Design the carrier that holds four conductor bars over a servo motor's coils and leads the coil ends to them. Angles run from one tooth's centreline; the underside rests on the coil insulators.

1. Insulators: inner cheeks from radius 40.6 to 42, outer ones from 52.5 to 54.3. Gaps of 2.9 mm between inner cheeks lie at 15° and every 30° on.
2. Bars, 0.8 x 2 mm on edge: star, radius 41.8, from 182° to 448°; U, 45.6, 113° to 388°; V, 49.4, 105.5° to 267.5°; W, 53.2, 3° to 147°.
3. Tangs on the bars take the wires from 3.6 mm above the bars' lower edge; joining heat must not reach the carrier.
4. Wires of 0.8 mm rise at: star, radius 42.65, 66, 84, 186, 204, 306 and 324°; U, 44.75, 24 and 246°; V, 48.55, 126 and 264°; W, 52.35, 6 and 144°.
5. 200 V class, up to 150 °C.
6. Stay between radii 39 and 57. 8,000 a year.

Four bars at different voltages must keep their distance beside hot coils, so the carrier is moulded in one piece from flame-retardant PBT with 30% glass.

It is a flat ring 3.2 high, from radius 39.5 to 54.8. Four grooves, 1 wide and 2 deep, take the bars flush with the top over a floor of 1.2. The tangs' slots then start 1.6 mm above the plastic. That height alone does not keep the heat out: it runs down 1.6 mm of copper in about 0.02 s, and PBT melts at about 225 °C. So cold copper jaws, notched for the wire, must grip each tang's foot while its wire is joined, and trial joints must show the grooves unmelted. A dam closes each groove 0.3 mm beyond its bar's ends, so the tangs come to lie beside their wires.

Each of the twelve wires has a 1.4 hole. Below, it opens in a funnel of 3 mm, because the ring is lowered over all the wires at once.

A skirt 1.1 thick reaches 2 mm down inside the inner cheeks and centres the ring. Three keys, 2.8 wide, drop into gaps 120° apart and set the angle. Skirt, keys and funnels all draw from the underside.

The part in CadQuery (millimetres):

```python
"""Connection ring. Three keys stand between the insulators' cheeks; a dam at each end of a bar sets its tangs beside the leads' holes."""

from math import cos, degrees, radians, sin
import cadquery as cq

SLOTS = 12
CHEEK_IN = 40.6
RING_FLOOR, RING_SKIRT, RING_WALL, RING_HOLE, RING_FUNNEL, RING_KEY = 1.2, 2, 1.1, 1.4, 3, (2.4, 2.8)
BAR_H = 2
BAR_GROOVE = 1
BAR_END = 3
BAR_END_PLAY = 0.3
BAR_FIRST, BAR_PITCH = 41.8, 3.8  # 3 between the phases
BAR_R = {bar: BAR_FIRST + k * BAR_PITCH for k, bar in enumerate("NUVW")}
COIL_TANG, SUPPLY_TANG = (3.4, 5.2, 0.85, 1.6), (4.2, 6.2, 1.7, 2)  # width, height, and the fork's width and depth
SUPPLY_ANGLE = {"U": 116.5, "V": 109, "W": 102.5}  # under the opening in the housing where the motor's supply leads go out
BAR_OPEN = {"N": 135, "U": 70, "V": 0, "W": 270}  # where each bar has its gap; N and U keep away from an earthed terminal that lies above the ring at about 100 degrees
PHASES = "UVWUVW"  # of the six pairs of neighbouring coils; the two coils of a pair are wound opposite ways
FIRST_PAIR, LEAD_ANGLE, LEAD_BESIDE = 30, 6, 0.85  # the first pair's tooth; a coil's lead lies off the middle of its tooth, beside its bar


def polar(r, angle):
    return r * cos(radians(angle)), r * sin(radians(angle))


def coil_leads():
    """(bar, radius, angle) of the coils' leads. A pair of coils lies between its phase bar and the star bar; every other pair is fed from its far end, as ten poles need."""
    pitch, leads = 360 / SLOTS, []
    for pair, phase in enumerate(PHASES):
        ends = (FIRST_PAIR + 2 * pair * pitch - LEAD_ANGLE, FIRST_PAIR + (2 * pair + 1) * pitch + LEAD_ANGLE)
        leads += [(phase, BAR_R[phase] - LEAD_BESIDE, ends[pair % 2]), ("N", BAR_R["N"] + LEAD_BESIDE, ends[1 - pair % 2])]
    return leads


def bar_layout(name):
    """The angle at which a bar starts, its arc, and its tangs as (angle from the start, sizes)."""
    tangs = [(angle, COIL_TANG) for to, _, angle in coil_leads() if to == name] + [(angle, SUPPLY_TANG) for to, angle in SUPPLY_ANGLE.items() if to == name]
    tangs = sorted((BAR_OPEN[name] + (angle - BAR_OPEN[name]) % 360, tang) for angle, tang in tangs)
    end = degrees(BAR_END / BAR_R[name])
    start = tangs[0][0] - end
    return start, tangs[-1][0] + end - start, [(angle - start, tang) for angle, tang in tangs]


inner, outer, top = CHEEK_IN - RING_WALL, BAR_R["W"] + BAR_GROOVE / 2 + RING_WALL, RING_FLOOR + BAR_H
carrier = (
    cq.Workplane("XZ")
    .polyline([(inner, -RING_SKIRT), (CHEEK_IN, -RING_SKIRT), (CHEEK_IN, 0), (outer, 0), (outer, top), (inner, top)])
    .close()
    .revolve(360, (0, 0, 0), (0, 1, 0))
)
keys = (
    cq.Workplane("XY")
    .polarArray(inner + RING_WALL / 2, 180 / SLOTS, 360, 3)
    .rect(*RING_KEY, centered=(False, True))
    .extrude(-RING_SKIRT)
)
carrier = carrier.union(keys)

floor = cq.Workplane("XY", origin=(0, 0, RING_FLOOR))
for name, r in BAR_R.items():
    start, arc, _ = bar_layout(name)
    beyond = degrees((BAR_END_PLAY + RING_WALL) / r)
    groove = cq.Workplane(floor.plane).circle(r + BAR_GROOVE / 2).circle(r - BAR_GROOVE / 2).extrude(BAR_H)
    dams = (
        cq.Workplane(floor.plane)
        .polarArray(r, start - beyond, arc + 2 * beyond, 2)
        .rect(2 * BAR_GROOVE, 2 * RING_WALL)
        .extrude(BAR_H)
    )
    carrier = carrier.cut(groove.cut(dams))

# the leads come in from below, where the angles run the other way
underside = cq.Workplane(cq.Plane(origin=(0, 0, 0), xDir=(1, 0, 0), normal=(0, 0, -1)))
carrier = (
    carrier.copyWorkplane(underside)
    .pushPoints([polar(r, -angle) for _, r, angle in coil_leads()])
    .cskHole(RING_HOLE, RING_FUNNEL, 90)
)

result = carrier
```
